Some joints, above all in the walls and spokes of the spinning ring, clamp three layers with one fastener: one layer on one side of a plane and two on the other.

Measure from that plane. The layers end at +8, -8 and -16 mm. Holes are 4.9 mm at their waist, with recesses 6.2 mm in diameter whose floors lie 0.9 mm from each grid plane. The fastener must snap into the outermost recess at both ends, stay within the grid planes and locate at the datum plane. The middle layer may be loose along the axis but shouldn't rattle.

Shear is up to 30 N at both joint planes, 0 and -8 mm. Members fit it by hand, with about 30 N at most. We use 54 in blue and 3 in black per robot, 285,000 a year.

With a single collar at the datum plane, the long end can pass through two layers and snap into the third plane's recess. The pin is 4.8 mm thick and 23.8 mm long, with a 5.5 mm lip at each end. A slit 1.2 mm wide and 6.6 mm deep lets the prongs close.

The middle layer would rattle on a plain shank, so that length has four ridges, 4.98 mm across, over a window 2.0 mm wide. The window lets the shank spring as the ridges go in.

The window ends 6.8 mm from the datum and the slit starts at 9.3 mm. The joint plane at 8 mm therefore falls on an unbroken tube of about 11.6 mm², where 30 N makes 2.6 MPa.

Acetal suits the repeated snapping. Window and slits all face the mould's pull, and slides core the bore from both ends.

CAD program (build123d, mm):

```python
"""Long pin."""

import math
from functools import cache
from build123d import *

PITCH = 8.0
BEAM_H = 7.8
RECESS_DEEP = 0.8
PIN, PIN_BORE, PIN_COLLAR, PIN_LIP, LIP_W = 4.8, 2.7, 6.0, 5.5, 2.8
PIN_SLOT, PIN_SLOT_DEEP, PIN_RAMP = 1.2, 6.6, 0.25
RIDGE, TIP_RIDGES = 4.98, (4.4, 6.2)  # four friction ridges take up a pin's play: across them, and from where to where they run in the last beam
LONG_SLOT, LONG_WINDOW, LONG_RIDGES = 2.0, (1.2, 6.8), (2.6, 5.4)  # a long pin's first length springs over a window
SEAT = (PITCH - BEAM_H) / 2 + RECESS_DEEP  # from a grid plane to the floor of a recess
DRAFT = 0.6
SLOPE = math.tan(math.radians(DRAFT))


def polar(r, angle):
    return r * math.cos(math.radians(angle)), r * math.sin(math.radians(angle))


def turned(points):
    with BuildPart() as solid:
        with BuildSketch(Plane.XZ):
            Polygon(*points, align=None)
        revolve(axis=Axis.Z)
    return solid.part


def block(x0, x1, y0, y1, z0, z1, mode=Mode.ADD):
    with Locations(((x0 + x1) / 2, (y0 + y1) / 2, (z0 + z1) / 2)):
        Box(abs(x1 - x0), abs(y1 - y0), abs(z1 - z0), mode=mode)


@cache
def stem(layers=1):
    """A split friction pin from the grid plane z = 0 down through so many beams. Each prong bends 0.36 of its 0.6 of room, a strain of 2.2%, to pass its lip
    through a hole. The lip goes in with about 20 N, snaps into the last recess and lets go at about 45 N; the ridges hold about 9 N mm against turning."""
    end, lip, last = layers * PITCH - 0.1, layers * PITCH - SEAT, (layers - 1) * PITCH
    with BuildPart() as barb:
        add(turned([(PIN / 2 - 0.3, 0.05 - lip), (PIN / 2, 0.05 - lip), (PIN_LIP / 2, 0.05 - lip - PIN_RAMP), (PIN_LIP / 2, -lip - PIN_RAMP - 0.05), (PIN / 2 - 0.05, -end), (PIN / 2 - 0.3, -end)]))
        block(-PIN, PIN, -LIP_W / 2, LIP_W / 2, 0, -end, Mode.INTERSECT)
    with BuildPart() as pin:
        add(turned([(PIN_BORE / 2, 0), (PIN_COLLAR / 2, 0), (PIN_COLLAR / 2, -SEAT), (PIN / 2, -SEAT), (PIN / 2, 0.05 - lip), (PIN / 2 - 0.05, -end), (PIN_BORE / 2 + end * SLOPE, -end)]))
        add(barb.part)
        for start, stop in [[last + z for z in TIP_RIDGES]] + [LONG_RIDGES] * (layers - 1):
            with BuildSketch(Plane.XY.offset(-start)):
                with PolarLocations(0, 4, 45):
                    Polygon(polar(PIN / 2 - 0.05, -17), polar(RIDGE / 2, -6), polar(RIDGE / 2, 6), polar(PIN / 2 - 0.05, 17), align=None)
            extrude(amount=start - stop)
        block(-PIN_SLOT / 2, PIN_SLOT / 2, -PIN, PIN, PIN_SLOT_DEEP - end, -end, Mode.SUBTRACT)
        if layers > 1:
            block(-LONG_SLOT / 2, LONG_SLOT / 2, -PIN, PIN, -LONG_WINDOW[0], -LONG_WINDOW[1], Mode.SUBTRACT)
    return pin.part


layers = 2

with BuildPart() as pin:
    add(stem(layers))
    mirror(stem(), about=Plane.XY)

result = pin.part
```
